In the base of a handling robot, a loop of sleeved cables lies on the floor of a drum and slides to and fro as the robot turns 180° each way. The bare steel floor cover would wear the sleeve. Design the part that the loop slides on.

- The drum's mouth is 300 mm across. Below it the casting has a recess 346 mm across and 13 mm deep, open to the floor.
- The floor cover is steel, 344 mm across and 3 mm thick. Six M6 screws hold it from below, on a 322 mm circle, at 30° and every 60° on.
- The screw heads, 6 mm high, must stay above the floor.
- The cover has three 6 mm drains on a 292 mm circle, at 150°, 180° and 210°. They must stay open.
- Grease, some water and coolant.
- 400 a year.

The sleeve needs a smooth, slippery floor that grease and water do not harm. Acetal does this, and as a flat sheet it can be laser-cut without tooling.

The recess is 13 mm deep. Cover and screw heads take 3 + 6 mm, so 4 mm is left. I use 2 mm: the steel cover carries the sheet over its whole area, so it needs no stiffness of its own.

The disc is 344 mm across, like the cover, with 1 mm of play all round in the recess. Its rim reaches 22 mm past the drum's mouth and is clamped between cover and casting. The six cover screws pass through 6.6 mm holes in that rim, so the sheet needs no fasteners of its own and no screw head stands in the cables' way. Three 6 mm holes repeat the drains.

CAD program (FreeCAD, mm):

```python
"""Glide sheet."""

from math import cos, radians, sin
import FreeCAD as App
import Part
from FreeCAD import Vector

SCREW_CLEAR = 6.6  # M6, ISO 273
FLOOR_COVER_R = 172
GLIDE_T = 2  # acetal on the floor cover, for the harness to slide on
DRAIN_D = 6
DRAIN_R = 146
DRAIN_ANGLES = (150, 180, 210)


def polar(r, angle):
    return r * cos(radians(angle)), r * sin(radians(angle))


FLOOR_HOLES = [(*polar(161, a), SCREW_CLEAR) for a in range(30, 360, 60)] + [(*polar(DRAIN_R, a), DRAIN_D) for a in DRAIN_ANGLES]

sheet = Part.makeCylinder(FLOOR_COVER_R, GLIDE_T)
holes = [Part.makeCylinder(d / 2, GLIDE_T + 2, Vector(x, y, -1)) for x, y, d in FLOOR_HOLES]

result = sheet.cut(holes)
Part.show(result)
```
